Lower shell of a toy's tilting solar head; 200,000 a year. Datum: x = 0 lies 1.0 mm behind the panel's front edge, z = 0 is the head's top.

- Cover: meets you at z −2.1, x −7.5 to 43.4, 36 mm wide. Its pins reach 2.4 mm below that and fit 1.5 mm holes at (−3.8, ±3.5) and (38.5, 0). Two notches in its edge, 0.65 mm deep, take tabs of yours at x 36.9 to 37.95, y ±12.8 to ±14.6. Two catches, x 26.2 to 28.8, y ±13.4, hook inward at z −7.3.
- Panel: 32.6 × 25.8 mm, board 0.8 mm, underside at z −6.0. The cover holds only its front edge.
- Two coils, 4.6 × 7.0 mm, from x 32.3, y ±7.2, z −3.5. Wires enter at x 35.2 to 36.9.
- Neck fork, 4.2 mm wide: snaps from below on a 3.0 mm bar at x 16, z −9.3. At the end of the nose-down swing its heel, 0.6 mm radius, is centred at x 12.9, z −13.0, and must stop there.

The head weighs 8 g.

The tray holds loose electrical parts on one side and a hinge on the other, and I want both from a mould that simply opens. It is ABS, 1.1 mm thick, parted at the seam.

The panel's rear edge slides under a hook that overlaps it by 0.8 mm. Low rails guide its sides with 0.15 mm of room. Fences beside each coil keep it in line under the wire's slot.

The 3 mm bar hangs between two cheeks, 4.4 mm apart for the 4.2 mm fork. A slot through the floor above the bar lets the mould's core reach its middle, so the bar comes out round without a slide. It lies under the panel's centre, which leaves the head nearly balanced.

A web joins the cheeks in front. Its face, at x 12.3, meets the fork's heel at the end of the nose-down swing. Two openings in the floor let the cover's catches snap under it.

The model, in FreeCAD:

```python
"""Tray."""

import math
import FreeCAD as App
import Part
from FreeCAD import Vector

SIDES = (1, -1)
WALL, RIB = 1.1, 1.05
DRAFT, RIB_DRAFT = 1.0, 0.6
SHUT = 3.5  # draft where the mould's halves meet through a window
PEG = 3.0  # diameter of the fork's bar
ROOM = 0.15  # each side of what lies in a pocket
PIN, PIN_LENGTH, PIN_BOSS = 1.5, 2.4, 3.4  # pins that close the shells
SHAFT_Z = 25.5
SPRING_D = 4.6
BAR_X = 21.1
BAR_Z = 14.5
CHEEK_Y = 2.2
CHEEK = 1.15
HEAD_X, HEAD_Z, HEAD_TILT = -29.3, 43.4, 25.7
HEAD, HEAD_Y = (-7.5, 43.4), 18.0
NOSE_R, NOSE_CORNER, NAPE_R, NAPE_CORNER = 24.5, 13, 60, 11.5
SEAM = -2.1
TRAY_BOTTOM = -7.1
TRAY_R = 3.5
TRAY_DRAFT = 6
FLOOR = TRAY_BOTTOM + WALL
WINDOW_Y = 13.7
SKIRT = -3.2
EAR_SLOT = (35.2, 36.9)
TRAY_SLOT_Y = 10.9
EAR_WALL_Y, EAR_TAB_Y, EAR_TAB = 9.9, (12.8, 14.6), 0.5
HEAD_PINS = [(-3.8, 3.5), (-3.8, -3.5), (38.5, 0)]
PANEL = (-1.0, 31.6)
PANEL_Y = 12.9
BOARD = 0.8
PANEL_SPRING_Y = 7.2
PANEL_SPRING_Z = -3.5
PANEL_SPRING_END = 40.7  # the coil is 7.0 long; grown by a bare wire it ends at 39.8, short of the tray's rounded floor
RAIL, HOOK_Y, HOOK = (12.0, 25.2), 3.2, 0.8
CATCH = (26.2, 28.8)
CATCH_BARB = 0.55
CATCH_LEDGE = TRAY_BOTTOM - 0.2
CATCH_Y = WINDOW_Y - (SKIRT - CATCH_LEDGE) * math.tan(math.radians(SHUT))
FORK_SLOT_END, NOSE_SLOT, NOSE_SLOT_Y = 28.0, (0.5, 9.0), (5.4, 7.0)
HEAD_BAR_X, HEAD_BAR_Z, HEAD_CHEEK_R, HEAD_CHEEK_BASE = 16.0, -9.3, 2.5, 11.0
LINK_SHORT = 6.7
LINK_BEND = 50
LIP_R = 0.6
FORK_HEEL = (-4.2, 2.4)
NOSE_DOWN = -30
HEAD_PLACE = App.Placement(Vector(HEAD_X, 0, HEAD_Z), App.Rotation(Vector(0, 1, 0), -HEAD_TILT))
NECK_AT = Vector(BAR_X, 0, SHAFT_Z + BAR_Z)
HEAD_AT = HEAD_PLACE.multVec(Vector(HEAD_BAR_X, 0, HEAD_BAR_Z))
LINK_RISE = LINK_SHORT * math.sin(math.radians(LINK_BEND))
LINK_REACH = math.sqrt((HEAD_AT - NECK_AT).Length ** 2 - LINK_RISE**2)
LINK_DROP = math.degrees(math.atan2(LINK_RISE, LINK_REACH) - math.atan2(HEAD_AT.z - NECK_AT.z, NECK_AT.x - HEAD_AT.x))
HEEL_DOWN = App.Rotation(Vector(0, 0, 1), 90 - LINK_BEND + LINK_DROP - HEAD_TILT + NOSE_DOWN).multVec(Vector(*FORK_HEEL, 0))
STOP_X, STOP_Z = HEAD_BAR_X - HEEL_DOWN.y - LIP_R, HEAD_BAR_Z + HEEL_DOWN.x - 0.3


def slope(angle):
    return math.tan(math.radians(angle))


def across(half):
    return -half, half


def beside(side, y0, y1):
    return side * y0, side * y1


def rectangle(xs, ys, z, inset=0.0):
    x0, x1 = min(xs) + inset, max(xs) - inset
    y0, y1 = min(ys) + inset, max(ys) - inset
    return Part.makePolygon([Vector(x0, y0, z), Vector(x1, y0, z), Vector(x1, y1, z), Vector(x0, y1, z), Vector(x0, y0, z)])


def block(xs, ys, z0, z1, draft=DRAFT):
    """A block that has its size at z0 and narrows toward z1."""
    less = abs(z1 - z0) * slope(draft)
    return Part.makeLoft([rectangle(xs, ys, z0), rectangle(xs, ys, z1, less)], True, True)


def rib(xs, ys, tip, root, draft=RIB_DRAFT):
    """A block that has its size at its tip and widens toward its root."""
    more = abs(tip - root) * slope(draft)
    return block((min(xs) - more, max(xs) + more), (min(ys) - more, max(ys) + more), root, tip, draft)


def post(x, y, d, z0, z1, draft):
    """A round boss of diameter d at its top z1, which widens toward z0."""
    height = z1 - z0
    return Part.makeCone(d / 2 + height * slope(draft), d / 2, height, Vector(x, y, z0))


def head_outline(inset, z):
    """Round nose, straight sides and a flatter nape."""
    up = Vector(0, 0, 1)
    nose_x, nape_x = HEAD[0] + NOSE_R, HEAD[1] - NAPE_R
    y = HEAD_Y - inset
    # centres of the corners, which are the same for every inset
    front_y, back_y = HEAD_Y - NOSE_CORNER, HEAD_Y - NAPE_CORNER
    front_x = nose_x - math.sqrt((NOSE_R - NOSE_CORNER) ** 2 - front_y**2)
    back_x = nape_x + math.sqrt((NAPE_R - NAPE_CORNER) ** 2 - back_y**2)
    front = math.degrees(math.atan2(front_y, front_x - nose_x))
    back = math.degrees(math.atan2(back_y, back_x - nape_x))
    return Part.Wire([
        Part.makeCircle(NOSE_R - inset, Vector(nose_x, 0, z), up, front, 360 - front),
        Part.makeCircle(NOSE_CORNER - inset, Vector(front_x, -front_y, z), up, 360 - front, 270),
        Part.makeLine(Vector(front_x, -y, z), Vector(back_x, -y, z)),
        Part.makeCircle(NAPE_CORNER - inset, Vector(back_x, -back_y, z), up, 270, 360 - back),
        Part.makeCircle(NAPE_R - inset, Vector(nape_x, 0, z), up, -back, back),
        Part.makeCircle(NAPE_CORNER - inset, Vector(back_x, back_y, z), up, back, 90),
        Part.makeLine(Vector(back_x, y, z), Vector(front_x, y, z)),
        Part.makeCircle(NOSE_CORNER - inset, Vector(front_x, front_y, z), up, 90, front),
    ])


def head_dish(inset, bottom, r, draft):
    """The head's outline from the seam down to a face with a rounded edge."""
    less = (SEAM - bottom) * slope(draft)
    dish = Part.makeLoft([head_outline(inset, SEAM), head_outline(inset + less, bottom)], True, True)
    return dish.makeFillet(r, [e for e in dish.Edges if abs(e.CenterOfMass.z - bottom) < 1e-3])


def ear_tabs():
    """Two tabs of the tray stand in notches of the cover."""
    xs = (EAR_SLOT[1], EAR_SLOT[1] + RIB)
    return [block(xs, beside(s, *EAR_TAB_Y), SEAM - 0.1, SEAM + EAR_TAB, draft=SHUT) for s in SIDES]


def tray_room():
    return head_dish(WALL, FLOOR, TRAY_R - WALL, TRAY_DRAFT)


def fork_slot():
    return rib((STOP_X + 0.3, FORK_SLOT_END), across(CHEEK_Y), HEAD_BAR_Z, FLOOR + 0.5, draft=3)


def tray_windows():
    hook = rib((PANEL[1] - HOOK - 0.6, PANEL[1] + ROOM), across(HOOK_Y + 0.2), FLOOR + BOARD + ROOM, TRAY_BOTTOM - 1, draft=2)
    ears = [rib(EAR_SLOT, beside(s, TRAY_SLOT_Y, HEAD_Y + 1), SEAM, TRAY_BOTTOM - 1, draft=3) for s in SIDES]
    vents = [rib(NOSE_SLOT, beside(s, *NOSE_SLOT_Y), FLOOR, TRAY_BOTTOM - 1, draft=2) for s in SIDES]
    catches = [rib((CATCH[0] - 0.3, CATCH[1] + 0.3), beside(s, CATCH_Y - 0.02, CATCH_Y + RIB + CATCH_BARB + 0.2), FLOOR + 0.5, TRAY_BOTTOM - 1, draft=RIB_DRAFT) for s in SIDES]
    return [hook, *ears, *vents, *catches]


def head_cheeks():
    """Two cheeks carry the fork's bar; the web that joins them in front is the head's nose-down stop."""
    root, back = FLOOR - 0.6, HEAD_BAR_X + HEAD_CHEEK_BASE / 2
    points = [(STOP_X - WALL - 0.3, root), (STOP_X - WALL + 0.1, STOP_Z + 0.6), (STOP_X - 0.5, STOP_Z), (STOP_X + 0.3, STOP_Z), (HEAD_BAR_X + 1.2, HEAD_BAR_Z - 2.1), (back, root)]
    profile = Part.makePolygon([Vector(x, -5, z) for x, z in points + points[:1]])
    cheeks = Part.Face(profile).extrude(Vector(0, 10, 0))
    cheeks = cheeks.fuse(Part.makeCylinder(HEAD_CHEEK_R, 10, Vector(HEAD_BAR_X, -5, HEAD_BAR_Z), Vector(0, 1, 0))).removeSplitter()
    cheeks = cheeks.common(block((STOP_X - 3, back + 1), across(CHEEK_Y + CHEEK + 0.1), root, STOP_Z - 1))
    return cheeks.cut(rib((STOP_X, back + 1), across(CHEEK_Y), HEAD_BAR_Z, STOP_Z - 1))


root, fence = FLOOR - 0.3, SPRING_D / 2 + ROOM
ribs = []
for s in SIDES:
    ribs.append(rib(RAIL, beside(s, PANEL_Y + ROOM, PANEL_Y + ROOM + RIB), SKIRT - ROOM, root))
    ribs.append(rib((PANEL_SPRING_END, HEAD[1]), beside(s, PANEL_SPRING_Y - fence - 0.3, PANEL_SPRING_Y + fence + 0.3), SEAM - 0.1, root))
    ribs.append(rib((EAR_SLOT[0] - WALL - 0.1, EAR_SLOT[1] + WALL + 0.1), beside(s, EAR_WALL_Y - 0.2, HEAD_Y), SEAM - 0.05, root))  # walls of the slot
    for t in SIDES:
        ribs.append(rib((EAR_SLOT[1] + 0.4, HEAD[1]), beside(s, PANEL_SPRING_Y + t * fence, PANEL_SPRING_Y + t * (fence + RIB)), PANEL_SPRING_Z + 0.3, root))
ribs.append(rib((PANEL[1] - HOOK, PANEL[1] + ROOM + RIB + 0.05), across(HOOK_Y), SKIRT - ROOM, root))
bosses = [post(x, y, PIN_BOSS, root, SEAM - 0.1, draft=RIB_DRAFT) for x, y in HEAD_PINS]
fittings = ribs[0].multiFuse(ribs[1:] + bosses).removeSplitter()
for x, y in HEAD_PINS:
    fittings = fittings.cut(Part.makeCylinder(PIN / 2, PIN_LENGTH + 0.6, Vector(x, y, SEAM - PIN_LENGTH - 0.6)))

tray = head_dish(0, TRAY_BOTTOM, TRAY_R, TRAY_DRAFT)
tray = tray.cut(tray_room().cut(fittings)).removeSplitter()
tray = tray.fuse(head_cheeks()).removeSplitter()
for window in [fork_slot(), *tray_windows()]:
    tray = tray.cut(window)
bar = Part.makeCylinder(PEG / 2, 2 * (CHEEK_Y + 0.5), Vector(HEAD_BAR_X, -CHEEK_Y - 0.5, HEAD_BAR_Z), Vector(0, 1, 0))
tray = tray.multiFuse([bar, *ear_tabs()]).removeSplitter()

result = tray
Part.show(result)
```
